On a hand-turned height screw, a bronze nut climbs an M16 thread as the mower's head goes up. Something has to stop it at the top before it runs into the plastic knob.

Datum is the shoulder where the thread ends. Above it the screw continues as a plain 12 mm pin. The knob's steel bush, 28 mm across, is pinned to that with its underside 6.9 mm above the shoulder. The nut is a 35 mm round bar lying across the screw, so its top is curved. It should stop when its crown is level with the shoulder.

Someone leaning on the knob with 8 N m drives the nut up with about 6 kN. Outdoors, wet. 300 a year.

The nut's tapped hole passes over a plain pin of up to 13.8 mm, and its thread cuts the crown away out to 16 mm. To land on whole bronze, the stop must be wider than the thread. A ring 22 mm across stands 3 mm proud of it all round and catches the crown of the nut just at the shoulder.

It fills the 6.9 mm between shoulder and knob, so it needs no fixing of its own. The bore is 12.2 mm, to slip over the pin. The push goes on into the knob's steel bush: 6 kN on the 229 mm² of its end face is about 26 MPa, so plain S235 will do. The nut's curved crown touches it only on two short lines, though, and will dent it a little under such a push.

Turned from bar with its outer edges broken, and zinc plated for the weather.

CAD program (CadQuery, mm):

```python
"""Stop sleeve."""

import math
import cadquery as cq

PIVOT_X, PIVOT_Z, PIVOT_U, PIVOT_W, TILT = -391, 360, 111, 70, 2.5
LIFT_RANGE = (-6.3, 13.8)
JACK_EYE = (-52, 8)
JACK_Z = 239
JACK_COLLAR_D = 22
JACK_NUT_D = 35
KNOB_UP = 132
LEVER_BORE = 12.2


def radial(radius, angle, centre=(0, 0)):
    return centre[0] + radius * math.cos(math.radians(angle)), centre[1] + radius * math.sin(math.radians(angle))


def cradle_point(u, w, lift=0):
    """(x, z) of a point of the cradle, with the head lifted so many degrees from where it stands."""
    angle = math.degrees(math.atan2(w - PIVOT_W, u - PIVOT_U))
    return radial(math.hypot(u - PIVOT_U, w - PIVOT_W), angle - TILT - lift, (PIVOT_X, PIVOT_Z))


def jack_length(lift):
    """From the height screw's foot to its nut."""
    return math.dist((JACK_X, JACK_Z), cradle_point(*JACK_EYE, lift))


JACK_X = cradle_point(*JACK_EYE)[0]
SCREW_STOP_Z = round(jack_length(LIFT_RANGE[1]) + JACK_NUT_D / 2, 1)
outside = JACK_COLLAR_D
bore = LEVER_BORE
length = KNOB_UP - SCREW_STOP_Z

ring = (
    cq.Workplane("XY")
    .circle(outside / 2)
    .extrude(length)
    .edges("%CIRCLE")
    .chamfer(0.5)
    .faces(">Z")
    .workplane()
    .hole(bore)
)

result = ring
```
